One flat panel closes a guitar's cavities and carries its electrics. Origin: end of the scale, x toward the neck, y to the bass side.

- Two pickups, 36.8 × 68 mm, centred at x = 38.5 and 131, rise through it. Each hangs on M2.5 screws at y = ±38.5 and tilts slightly.
- Potentiometers: M7 bushes at (20.5, -73.5) and (-16.5, -118), locating tabs 7.8 mm off, at 0 and 135 degrees. The bushes leave 4 mm for the panel.
- Blade selector at (48, -95.5), turned 42 degrees: M3 screws 41.3 mm apart, blade 1.2 mm thick, sweeping 25.4 mm.
- Control cavity: x -34 to 77, y -135 to -61. Pickup pockets reach y = ±44.5.
- Bridge: up to x = 10, y = ±35.5.
- Fretboard: ends at x = 150.5, 56 mm wide, narrowing to 54 at x = 222.

The panel must lift off with the neck in place. 20,000 a year.

Everything hangs on one plane, so a flat sheet does it: PVC 2.3 mm thick, routed in one set-up and well inside the 4 mm that the bushes allow. The outline passes in front of the bridge, covers all cavities and follows the neck on both sides.

The pickup windows are 38.5 × 70 mm, which leaves about 0.9 mm beside each pickup and 1 mm at its ends for the tilt. The neck notch clears the fretboard by 0.6 mm a side and runs open into the neck pickup's window. A bridge of sheet there would lie under the fretboard's end and trap the panel.

The bushes get 7.3 mm holes and their tabs 3 mm ones. The selector's slot is 27 × 2 mm. Eleven screws spread round the edge hold the thin sheet flat. Their countersinks are 1.3 mm deep and leave a 1 mm land. A 1.4 mm bevel softens the edge under the player's hand.

The model, in CadQuery:

```python
"""Pickguard."""

import math

import cadquery as cq

SCALE = 648
NUT_W = 42
END_W = 56
BOARD_END = 150.5
HEEL_BLEND = (262, 222)
GUARD_T, GUARD_BEVEL, GUARD_PLAY = 2.3, 1.4, 0.6
GUARD_POINTS = [
    (188, 25), (193, 39), (195, 48), (190, 53), (180, 52.5), (160, 49), (138, 47.5), (110, 51.5), (80, 62), (55, 72), (37, 75),
    (21, 67), (13.5, 50), (11.5, 20), (11.5, -20), (9, -50), (0, -67), (-20, -89), (-40, -113), (-51, -131), (-47, -143.5),
    (-33, -147), (-5, -141.5), (30, -127), (65, -110.5), (100, -103), (130, -107), (160, -120), (190, -128), (209, -127.5),
    (217.5, -124.5), (220, -121), (217, -117.5), (208, -116), (193, -114.5), (170, -107), (152, -90), (145, -68), (150, -46), (170, -26)]
GUARD_SCREWS = [(21.5, 55), (72.5, 58.5), (117, 44), (186.5, 45.5), (141.5, -50.5), (196, -121.5), (137, -104.5), (74, -99), (19, -124), (-44.5, -135.5), (15.5, -55)]
PICKUP_XS, PICKUP_WINDOW, PICKUP_SCREW_Y = (38.5, 131), (38.5, 70, 3), 38.5
POTS, POT_HOLE, POT_TAB, POT_TAB_HOLE = [((20.5, -73.5), 0), ((-16.5, -118), 135)], 7.3, 7.8, 3  # volume, tone: place and turn
SWITCH_AT, SWITCH_ANGLE, SWITCH_SCREWS, SWITCH_HOLE, SWITCH_SLOT = (48, -95.5), 42, 41.3, 3.4, (27, 2)  # standard blade switch, screws 41.3 apart
GUARD_SINK = (3.4, 6)


def half_width(x):
    return (NUT_W + (END_W - NUT_W) * (SCALE - x) / (SCALE - BOARD_END)) / 2


def neck_plan(start, end, play=0):
    return [(x, side * (half_width(x) + play)) for x, side in ((start, 1), (start, -1), (end, -1), (end, 1))]


def polar_point(at, distance, angle):
    a = math.radians(angle)
    return (at[0] + distance * math.cos(a), at[1] + distance * math.sin(a))


def guard_windows():
    width, height, radius = PICKUP_WINDOW
    neck = cq.Workplane("XY").polyline(neck_plan(PICKUP_XS[1], HEEL_BLEND[1], GUARD_PLAY)).close().extrude(GUARD_T)  # open into the window, so the guard lifts past the fretboard
    pickups = (
        cq.Workplane("XY")
        .pushPoints([(x, 0) for x in PICKUP_XS])
        .box(width, height, GUARD_T, centered=(True, True, False))
        .edges("|Z")
        .fillet(radius)
    )
    return pickups.union(neck)


EARS = [(x, side * PICKUP_SCREW_Y) for x in PICKUP_XS for side in (1, -1)]
GUARD_HOLES = {  # diameter: places
    POT_TAB_HOLE: EARS + [polar_point(at, POT_TAB, turn) for at, turn in POTS],
    SWITCH_HOLE: [polar_point(SWITCH_AT, side * SWITCH_SCREWS / 2, SWITCH_ANGLE) for side in (1, -1)],
    POT_HOLE: [at for at, _ in POTS]}


def control_holes(holes):
    cuts = cq.Workplane("XY").pushPoints([SWITCH_AT]).slot2D(*SWITCH_SLOT, SWITCH_ANGLE).extrude(GUARD_T)
    for d, places in holes.items():
        cuts = cuts.pushPoints(places).circle(d / 2).extrude(GUARD_T)
    return cuts


guard = (
    cq.Workplane("XY")
    .spline(GUARD_POINTS)
    .close()
    .extrude(GUARD_T)
    .faces(">Z")
    .edges()
    .chamfer(GUARD_BEVEL)
    .cut(guard_windows())
    .cut(control_holes(GUARD_HOLES))
    .copyWorkplane(cq.Workplane("XY", origin=(0, 0, GUARD_T)))
    .pushPoints(GUARD_SCREWS)
    .cskHole(*GUARD_SINK, 90)
)

result = guard
```
